- Protects the electronics at the rear of a robot joint and guides cables into its hollow shaft.
- Millimetres; z = 0 is the joint's rear plane, axis at x = y = 0.
- Rear plate: rim at z 13.8, 76.4 register, 80 outside; M2 lugs at z 12.8, radius 35.2, 55°, 145°, 215°, 305°. It reaches about 85 °C.
- Turning shaft: ends at z 6.8, bore 19.
- Control board: 72 across, cut off at x 28.8, rear face z 7.6; notches of radius 4.1 round the four lug screws' axes and the hatch screw's; four screw heads at radius 29 reach z 5.6; status light at (−16.5, −6).
- Two power plugs, 5.2 × 10.2, radius 34.6, ±26°, ending at z 5.6. Two bus sockets, 4.05 × 7, at x 26, y ±4.15, ending at z 3.35, entered from +x.
- Battery hatch: x −18.8 to 13.8, y beyond −13.8, up to z 6.05; tongues at x −13.5 and 11; M2 screw at (−15.1, −31.6), joint at z 3.3. The cell on it, 24 across, lies at (−0.5, −25.7).
- A 50 N thumb must not press it onto the shaft.
- 1,000 a year.

The cover has many openings but no undercut that needs a slide, so it is moulded in PC V0 in a two-plate mould. The walls are 1.6 mm and lean 0.6°.

A central tube, 19 mm at its narrowest, leads the cables in and stops 1.5 mm short of the turning shaft. To keep that gap under a thumb, ribs 1.1 mm thick and up to z = 5 run from the tube to the wall and frame the hatch opening, where the floor is weakest. The 50 N is still to be tested there.

On the +x side the floor rises as a ramp to x = 30.8 and then steps to z = 7.9. Plugs and sockets sit at this step within the outline. Each power plug has its own window; the two bus sockets share one.

Four posts stand on the lugs. They are cored out to the side wall, so no thick lump sinks. The 1.5 mm under each screw head has a 3 mm hole for a brass sleeve, so the screw clamps metal and not warm plastic.

The part in CadQuery (millimetres):

```python
"""Rear cover."""

from math import cos, radians, sin, tan
import cadquery as cq

CASE_D = 80
BORE_D = 19
COVER_H = 13.8
EDGE = 0.2
HEEL_R = 1.2
RAMP_X, STEP_X, RAMP_H, STEP_H = 18.8, 30.8, 4.1, 7.9
HATCH_LEFT, HATCH_RIGHT, HATCH_H, SLIT = -19.1, 14.1, 6.2, 0.3
NOTCH_X = -15.1
PLATE_Z = COVER_H
SMALL_HEAD = 4.4
LUG_H = 1
COVER_SCREW_R, COVER_SCREWS = 35.2, (55, 145, 215, 305)
POWER_Z = 15.8
CONTROL_T = 1.2
CONTROL_FLAT = 28.8
SPACER_H = 7
SENSOR_H = 1
SENSOR_GAP = 0.4
CODE_T = 1
SLEEVE_H = 4.4
PLUG_R = 34.6
PLUG_ANGLES = (-26, 26)
PLUG = (5.2, 10.2, 10.2)
BUS_X, BUS_Y, BUS = 26, 4.15, (4.05, 7, 4.25)  # JST GH, three poles, side entry: the latch faces the rear
CELL_AT = (-0.5, -25.7)
LIGHT_AT = (-16.5, -6)
LIGHT_D = 2
LIGHT_HEAD = (3, 0.5)
CONTROL_Z = POWER_Z - SPACER_H - CONTROL_T
CODE_Z = CONTROL_Z + CONTROL_T + SENSOR_H + SENSOR_GAP
DISC_Z = CODE_Z + CODE_T
SHAFT_Z = DISC_Z - SLEEVE_H
WALL = 1.6
COVER_GAP = 0.1
DRAFT, SHUT_DRAFT = 0.6, 3.5  # the side wall leans by the draft
TUBE_GAP, POST_D, POST_FLOOR, LIMITER = 1.5, 6.8, 1.5, (3, 2.2)
RIB_T, RIB_TOP, RIB_Y, RIB_SIDES, RIB_ANGLES = 1.1, 5, -11.1, (-22.5, 17.5), (55, 85, 115, 145, 180)
PLUG_PLAY = 0.4
HATCH_BACK = -13.5
HATCH_SCREW_Y = -31.6
HATCH_BOSS_H = 3.3
INSERT_D = 3
INSERT_HOLE_L = 4.2
INSERT_BOSS_D = 5.6
INSERT_BOSS_TOP = 8.5
TONGUE_W = 4
TONGUE_LAP = 1.5
TONGUE_T = 1.1
LEDGE_Y, LEDGE_PLAY, LIGHT_BOSS_D, LIGHT_BOSS_H = -21, 0.2, 4.6, 4


def polar(r, angle):
    return r * cos(radians(angle)), r * sin(radians(angle))


def lean(height, angle=DRAFT):
    return height * tan(radians(angle))


def turned(corners):
    """A round piece, from the (diameter, z) corners of its half section."""
    return cq.Workplane("XZ").polyline([(d / 2, z) for d, z in corners]).close().revolve(360, (0, 0, 0), (0, 1, 0))


def radial(at, z):
    """A workplane at a point, with x pointing away from the cover's axis."""
    return cq.Workplane(cq.Plane(origin=(*at, z), xDir=(*at, 0), normal=(0, 0, 1)))


def round_window(length, width):
    return cq.Sketch().rect(length, width).vertices().fillet(WALL / 2)


COVER_TOP = COVER_H - COVER_GAP
TUBE_TOP = SHAFT_Z - TUBE_GAP
HATCH_SCREW = (NOTCH_X, HATCH_SCREW_Y)


def cover_d(z):
    return CASE_D - 2 * lean(COVER_TOP - z)


def cover_step(wall=0.0):
    """The ramp and the step that holds the power plugs; with wall, their inner face."""
    slope = RAMP_H / (STEP_X - RAMP_X)
    lift = wall * (1 + slope ** 2) ** 0.5
    foot, x = RAMP_X - (1 + lift) / slope, STEP_X - wall
    knee, top = (x - RAMP_X) * slope + lift, STEP_H + wall
    side = [(foot, -1), (CASE_D, -1), (CASE_D, top), (x + lean(top - knee, SHUT_DRAFT if wall else DRAFT), top), (x, knee)]
    return cq.Workplane("XZ").polyline(side).close().extrude(CASE_D, both=True)


def cover_room():
    """What the core forms: the room between wall, floor, step and cable tube."""
    tube_d = BORE_D + 2 * WALL
    room = turned([(0, TUBE_TOP), (tube_d - 2 * lean(TUBE_TOP), TUBE_TOP), (tube_d + 2 * lean(WALL), WALL),
                   (cover_d(WALL) - 2 * WALL, WALL), (CASE_D - 2 * WALL, COVER_TOP), (0, COVER_TOP)])
    return room.faces("<Z").edges().fillet(WALL / 2).cut(cover_step(WALL))


def post(at, d, z, height, skin=WALL / 2, corner=0):
    """A boss, or the pocket in it, that runs out to the cover's side wall."""
    end = CASE_D / 2 - skin - cq.Vector(*at).Length
    shape = (
        cq.Sketch()
        .segment((0, -d / 2), (end, -d / 2))
        .segment((end, d / 2))
        .segment((0, d / 2))
        .arc((-d / 2, 0), (0, -d / 2))
        .assemble()
    )
    if corner:
        shape = shape.vertices(">X").fillet(corner)
    return radial(at, z).placeSketch(shape).extrude(height, taper=DRAFT)


def ledges(z, height):
    return (
        cq.Workplane("XY", origin=(0, 0, z))
        .pushPoints([(HATCH_LEFT, LEDGE_Y), (HATCH_RIGHT, LEDGE_Y)])
        .rect(2 * TONGUE_LAP + 2 * SLIT, TONGUE_W)
        .extrude(height)
    )


def rib(start, end):
    """A rib, sunk halfway into the floor."""
    way = cq.Vector(*end) - cq.Vector(*start)
    plane = cq.Plane(origin=(*start, WALL / 2), xDir=way, normal=(0, 0, 1))
    return cq.Workplane(plane).rect(way.Length, RIB_T, centered=(False, True)).extrude(RIB_TOP - WALL / 2, taper=DRAFT)


def floor_ribs():
    """A frame round the hatch's opening with a stop for the cell, and spokes from the cable tube to the posts and the wall."""
    rim, post_r = CASE_D / 2 - WALL * 2 / 3, COVER_SCREW_R - POST_D / 2 + WALL / 2
    left, right = RIB_SIDES
    frame = [((-(rim ** 2 - RIB_Y ** 2) ** 0.5, RIB_Y), (CONTROL_FLAT, RIB_Y)), ((left, RIB_Y), (left, -(rim ** 2 - left ** 2) ** 0.5)),
             ((right, RIB_Y), (right, polar(COVER_SCREW_R, COVER_SCREWS[-1])[1])), ((CELL_AT[0], RIB_Y), (CELL_AT[0], HATCH_BACK + COVER_GAP))]
    return frame + [(polar((BORE_D + WALL) / 2, a), polar(post_r if a in COVER_SCREWS else rim, a)) for a in RIB_ANGLES]


post_top = PLATE_Z - LUG_H
screws = [polar(COVER_SCREW_R, a) for a in COVER_SCREWS]

part = turned([(BORE_D + 2 * lean(TUBE_TOP), 0), (cover_d(0), 0), (CASE_D, COVER_TOP), (BORE_D, COVER_TOP), (BORE_D, TUBE_TOP)])
part = part.faces("<Z").edges().fillet(HEEL_R).cut(cover_room())
for at in screws:
    part = part.union(post(at, POST_D + 2 * lean(post_top), WALL / 2, post_top - WALL / 2))
for start, end in floor_ribs():
    part = part.union(rib(start, end))
part = part.cut(cover_step())
for at in screws:  # the screws' pockets are cored out to the wall, so that it doesn't sink
    part = part.cut(post(at, SMALL_HEAD + 2 * lean(post_top), 0, post_top - POST_FLOOR, WALL, WALL / 4))
part = part.cut(cq.Workplane("XY").pushPoints(screws).circle(LIMITER[0] / 2).extrude(COVER_H))

# windows for the power plugs and the bus sockets
play = PLUG_PLAY + lean(STEP_H)
for angle in PLUG_ANGLES:
    window = round_window(PLUG[0] + 2 * play, PLUG[1] + 2 * play)
    part = part.cut(radial(polar(PLUG_R, angle), 0).placeSketch(window).extrude(STEP_H + WALL, taper=DRAFT))
bus_l = STEP_X + EDGE - BUS_X + BUS[0] / 2 + PLUG_PLAY
part = part.cut(
    cq.Workplane("XY", origin=(STEP_X + EDGE - bus_l / 2, 0, 0))
    .placeSketch(round_window(bus_l, 2 * (BUS_Y + PLUG_PLAY) + BUS[1]))
    .extrude(STEP_H + WALL, taper=DRAFT)
)

# the hatch's opening
slant = lean(HATCH_H + 1)
opening = (
    cq.Workplane("XZ", origin=(0, HATCH_BACK, 0))
    .polyline([(HATCH_LEFT - slant, -1), (HATCH_RIGHT + slant, -1), (HATCH_RIGHT, HATCH_H), (HATCH_LEFT, HATCH_H)])
    .close()
    .extrude(CASE_D / 2)
)
part = part.union(ledges(WALL, LEDGE_PLAY)).cut(opening).union(ledges(WALL + LEDGE_PLAY, TONGUE_T))
part = part.union(post(HATCH_SCREW, INSERT_BOSS_D, HATCH_H, INSERT_BOSS_TOP - HATCH_H))
part = part.union(
    cq.Workplane(obj=cq.Solid.makeCone(INSERT_BOSS_D / 2 - EDGE, INSERT_BOSS_D / 2, HATCH_H - HATCH_BOSS_H, cq.Vector(*HATCH_SCREW, HATCH_BOSS_H)))
)
part = part.cut(cq.Workplane("XY", origin=(*HATCH_SCREW, HATCH_BOSS_H)).circle(INSERT_D / 2).extrude(INSERT_HOLE_L))

# seat of the light pipe
part = part.union(
    cq.Workplane(obj=cq.Solid.makeCone(LIGHT_BOSS_D / 2 + lean(LIGHT_BOSS_H), LIGHT_BOSS_D / 2, LIGHT_BOSS_H - WALL, cq.Vector(*LIGHT_AT, WALL)))
)
light = cq.Workplane("XY", origin=(*LIGHT_AT, 0))
part = part.cut(light.circle(LIGHT_D / 2).extrude(COVER_H))
part = part.cut(light.circle(LIGHT_HEAD[0] / 2 + EDGE).extrude(LIGHT_HEAD[1] + COVER_GAP))

result = part
```
